A robot carries a small radio float on its bow, which must lift off by itself when the robot dives. Design the leg on which the float stands. Heights are from the underside of the float's foam disc.

- The disc is 25 thick, with a 16.1 mm hole for the leg. A washer, 35 across and 4 thick, and an M8 x 25 screw clamp it from above.
- The socket on the robot is a 20.5 mm bore. Its mouth lies at −93 and its floor at −113. Towards the float's body it has a gap 24 wide, from the floor up to a lip 7 high at the mouth. On the far side it flares outward by 35° above a heel 7 high.
- The float weighs 0.5 kg in air, and its weight acts up to 57 mm beside the leg.
- Under water it lifts with only 2.7 N, so the leg mustn't jam.
- The foam is soft: spread the clamping force.
- The leg hangs opposite the float's heavier body and should sink, to help balance it.
- Sun, fresh and salt water. Two a year.

PVC is denser than water, so the leg helps the balance, and it doesn't corrode. It is turned from rod, with the long shank held against a centre.

The shank is 20 across, which leaves 0.5 in the socket. It reaches to −113, so it stands 20 deep on the floor. A 1.5 chamfer guides it in.

The lift acts beside the leg too. If it acts as far out as the weight, a plain bore 20 deep would wedge the shank at a friction coefficient above 20 / (2 x 57) = 0.18, which plastics can reach. This socket is open where the lift tips the leg: the foot swings out under the lip and the shank leans back into the flare, so it doesn't jam.

A 32 mm collar, 4 thick, supports the foam from below, as the washer does from above. The 16 mm spigot above it is 24.7 long, 0.3 less than the disc, so the washer grips the foam before it meets the spigot. An M8 thread 24 deep takes the 21 mm of screw that pass the washer.

The float's weight bends the shank by at most 5 x 0.057 = 0.29 N m, or 0.4 MPa. Strength therefore doesn't set the diameter.

The model, in CadQuery:

```python
"""Float stem."""

import cadquery as cq

PITCH = {8: 1.25}
FLOAT_Z = 348
FLOAT_DISC_T = 25
STEM_D, STEM_END_Z, STEM_SPIGOT, STEM_COLLAR, STEM_TAP = 20, 235, 16, (32, 4), 24


def drill(z, d, depth):
    """Blind holes, with the point of a 118 degree drill."""
    return (
        cq.Workplane("XZ")
        .polyline([(0, z), (d / 2, z), (d / 2, z - depth), (0, z - depth - 0.3 * d)])
        .close()
        .revolve(360, (0, 0), (0, 1))
    )


def tap(body, z, d, depth):
    thread = cq.Workplane("XY", origin=(0, 0, z)).circle(d / 2).extrude(-depth)
    return body.cut(thread).cut(drill(z, d - PITCH[d], depth + 3 * PITCH[d]))


def make_float_stem():
    length, top, (collar, thick) = FLOAT_Z - STEM_END_Z, FLOAT_DISC_T - 0.3, STEM_COLLAR
    stem = (
        cq.Workplane("XZ")
        .moveTo(0, -length)
        .lineTo(STEM_D / 2 - 1.5, -length)
        .lineTo(STEM_D / 2, -length + 1.5)
        .lineTo(STEM_D / 2, -thick - 2)
        .tangentArcPoint((STEM_D / 2 + 2, -thick), relative=False)
        .lineTo(collar / 2, -thick)
        .lineTo(collar / 2, 0)
        .lineTo(STEM_SPIGOT / 2, 0)
        .lineTo(STEM_SPIGOT / 2, top - 0.5)
        .lineTo(STEM_SPIGOT / 2 - 0.5, top)
        .lineTo(0, top)
        .close()
        .revolve(360, (0, 0), (0, 1))
    )
    return tap(stem, top, 8, STEM_TAP)


result = make_float_stem()
```
